- The shelf parts the upper and lower rows of bays in a TV console, and closes the top of a wide drawer opening.
- Datum: middle of the case width. Side walls: inner faces at ±726 mm, with grooves 10.5 mm deep cut to suit the shelf.
- Depth: 452 mm from the front of the border to the back panel.
- Border stiles fill the front corners from ±700 mm outward, 20 mm deep.
- Dividers, 19 mm thick: above at ±236.5 mm, below at +236.5 mm only. Each enters 6 mm.
- Bay liners, 6 mm thick: above at ±703 mm, below at +703 mm. They enter up to 6 mm.
- Back panel: 3 mm screws at ±270 and ±630 mm, entering 14 mm.
- Load: 200 N from the left upper divider and 300 N spread evenly. Sag over the drawer: 1.5 mm at most.
- The side walls are solid wood, grain upright, and change depth by 0.8%.
- Black; 300 a year.

Sag over the drawer settles the thickness. Between the left wall and the lower divider the shelf spans 962 mm, with 200 N at its middle and 200 N spread. At 24 mm it sags about 1.0 mm as a simple beam; at 19 mm it would sag 2.0 mm.

It is solid acacia, painted black, with the grain along its length, so that its depth changes with the walls. At 1,472 mm long it enters each wall by 10 mm.

The front corners are notched to clear the stiles, with 6 mm inside radii left by the cutter. Grooves 6 mm deep take the dividers and liners. They stop short of the front edge and run out at the rear, so those pieces slide in from behind. Four pilot holes in the rear edge take the back's screws.

The model, in FreeCAD:

```python
"""Shelf."""

import FreeCAD as App
import Part
from FreeCAD import Vector

WIDTH = 1500
DEPTH = 470
T = 24
TONGUE = 10  # how far each end enters its wall
HOUSING = 6  # depth of the grooves for dividers and liners
FIT, SLIDE = 0.3, 0.5  # play of a glued and of a sliding joint
BIG_R, SMALL_R = 6, 3.2  # corners of wide and of narrow grooves
RUN_OUT = 10  # how far an open groove passes the edge
FRONT, REAR = -DEPTH / 2, DEPTH / 2
INNER_W = WIDTH - 2 * T
SPAN = INNER_W + 2 * TONGUE
SETBACK, BORDER, BORDER_T = 12, 26, 20
DIVIDER = 19
SHEET = 6  # thickness of the back and the liners
FACE = FRONT + SETBACK
BEHIND = FACE + BORDER_T
INSIDE = REAR - SHEET
OPEN_X = INNER_W / 2 - BORDER
BAY = (2 * OPEN_X - 2 * DIVIDER) / 3
DIVIDER_X, LINER_X = (BAY + DIVIDER) / 2, OPEN_X + SHEET / 2
PILOT = {3: 2.1, 4: 2.8}
PILOT_DEPTH = 16
LONG_SCREWS = [180 * (i - 3.5) for i in range(8)]
SHELF_SCREWS = [LONG_SCREWS[i] for i in (0, 2, 5, 7)]


# A groove is a tuple: x0, x1, y0, y1, depth, r
def housing(x, width, depth=HOUSING, start=BEHIND, play=FIT):
    """Groove across a case panel, stopped at the front and open at the rear."""
    r, half = BIG_R if width > 2 * BIG_R else SMALL_R, (width + play) / 2
    return x - half, x + half, start - r, REAR + RUN_OUT, depth, r


def notch(hand, x, length, y, thickness):
    """Front corner of a panel, cut away beyond x."""
    x0, x1 = sorted((hand * x, hand * (length / 2 + RUN_OUT)))
    return x0, x1, FRONT - RUN_OUT, y + BIG_R, thickness, BIG_R


DIVIDER_HOUSINGS = [housing(s * DIVIDER_X, DIVIDER) for s in (-1, 1)]
LINER_HOUSINGS = [housing(s * LINER_X, SHEET, play=SLIDE) for s in (-1, 1)]
UPPER_HOUSINGS, LOWER_HOUSINGS = DIVIDER_HOUSINGS + LINER_HOUSINGS, [DIVIDER_HOUSINGS[1], LINER_HOUSINGS[1]]
SHELF_NOTCHES = [notch(s, OPEN_X - FIT, SPAN, BEHIND, T) for s in (-1, 1)]


def rout(body, grooves, z, way=-1):
    """Sinks grooves into the face at z: downward, or upward into an underside."""
    for x0, x1, y0, y1, depth, r in grooves:
        cutter = Part.makeBox(x1 - x0, y1 - y0, depth, Vector(x0, y0, min(z, z + way * depth)))
        upright = [e for e in cutter.Edges if abs(e.Curve.Direction.z) > 0.5]
        body = body.cut(cutter.makeFillet(r, upright))
    return body


shelf = Part.makeBox(SPAN, INSIDE - FACE, T, Vector(-SPAN / 2, FACE, 0))
shelf = rout(shelf, SHELF_NOTCHES + UPPER_HOUSINGS, T)
shelf = rout(shelf, LOWER_HOUSINGS, 0, 1)

# Pilot holes in the rear edge
for x in SHELF_SCREWS:
    pilot = Part.makeCylinder(PILOT[3] / 2, PILOT_DEPTH, Vector(x, INSIDE, T / 2), Vector(0, -1, 0))
    shelf = shelf.cut(pilot)

result = shelf.removeSplitter()
Part.show(result)
```
